This panel shuts the open inner end of a field robot's fuel cell housing and lets in all its cooling air, 0.125 m³/s. Heights are from the frame's top, widths from the middle. The end is 980 mm wide up to 552 mm, then narrows to 770 at 612. A frame inside it has M6 threads at ±340 and ±113 (height 594), ±473 (507), and ±392 and ±105 (17).

Behind the panel, a filter takes air over a field 860 mm wide, from 58 to 375 high. A rubber grommet for an oval hole 44 wide and 58 high, centred at height 541, carries an aerial lead. Fitters remove the panel to reach plugs. It stands outdoors; 30 are needed a year.

Nothing here needs a bend: the frame behind stiffens the edge, and ten screws hold it. So the panel is one flat laser-cut blank of 1.5 mm DC01, powder coated, and it lifts off in one piece.

The air decides the holes. There are 408 of 11 mm, together 388 cm², so 0.125 m³/s passes at 3.2 m/s. All of them lie in front of the filter, so no air slips past it. They are staggered, 23 mm apart in rows 19 mm apart, which leaves 11 mm of steel between neighbours and keeps the sheet stiff. They stand in three bands on each side of the middle.

The screw holes are 6.6 mm, to forgive small errors in a welded frame. The oval hole for the grommet sits above the filter's field.

The part in FreeCAD (millimetres):

```python
"""Vent panel."""

import math
import FreeCAD as App
import Part
from FreeCAD import Vector

CLEAR = {3: 3.4, 4: 4.5, 5: 5.5, 6: 6.6, 8: 9, 10: 11, 12: 13.5, 16: 16.5, 20: 21}  # holes for screws
SKIN_T = 1.5
TALL_Y = 490
TALL_TOP_Y = 385
TALL_H = 612
TALL_EAVE = 552
PANEL_SCREWS = [(s * y, z) for s in (1, -1) for y, z in ((340, 594), (113, 594), (473, 507), (392, 17), (105, 17))]
VENT_D, VENT_STEP, VENT_ROWS, VENT_Y, VENT_COLUMNS = 11, (23, 19), (90, 194, 298), 33, 17
CABLE_HOLE, CABLE_HOLE_R = (512, 570), 22  # in the vent panel, for the receiver's lead
X = Vector(1, 0, 0)


def outline(points, r):
    """A wire through corners (y, z), rounded by r."""
    corners, ends = [Vector(0, y, z) for y, z in points], []
    for k, p in enumerate(corners):
        a, b = (corners[k - 1] - p).normalize(), (corners[(k + 1) % len(corners)] - p).normalize()
        half = a.getAngle(b) / 2
        back = r / math.tan(half)
        ends.append((p + a * back, p + (a + b).normalize() * (r / math.sin(half) - r), p + b * back))
    edges = []
    for a, b in zip(ends, ends[1:] + ends[:1]):
        edges.append(Part.Arc(*a).toShape())
        if (a[2] - b[0]).Length > 1e-6:
            edges.append(Part.LineSegment(a[2], b[0]).toShape())
    return Part.Wire(edges)


def across(*corners):
    """The panel between a row of corners on the +y side and its mirror image."""
    return [*corners, *((-y, z) for y, z in reversed(corners))]


def tall_face():
    """The outline of the inner end in y and z."""
    return across((TALL_Y, 0.5), (TALL_Y, TALL_EAVE), (TALL_TOP_Y, TALL_H))


def vent_holes():
    dy, dz = VENT_STEP
    return [(s * (VENT_Y + (k + row % 2 / 2) * dy), z + row * dz) for s in (1, -1) for z in VENT_ROWS for row in range(4) for k in range(VENT_COLUMNS)]


def cable_hole():
    r, (low, high) = CABLE_HOLE_R, CABLE_HOLE
    return outline([(-r, low), (r, low), (r, high), (-r, high)], r)


def circle(d, p):
    return Part.Wire(Part.makeCircle(d / 2, Vector(0, *p), X))


openings = [cable_hole(), *(circle(CLEAR[6], p) for p in PANEL_SCREWS), *(circle(VENT_D, p) for p in vent_holes())]
face = Part.makeFace([outline(tall_face(), 3), *openings], "Part::FaceMakerBullseye")

result = face.extrude(X * -SKIN_T)
Part.show(result)
```
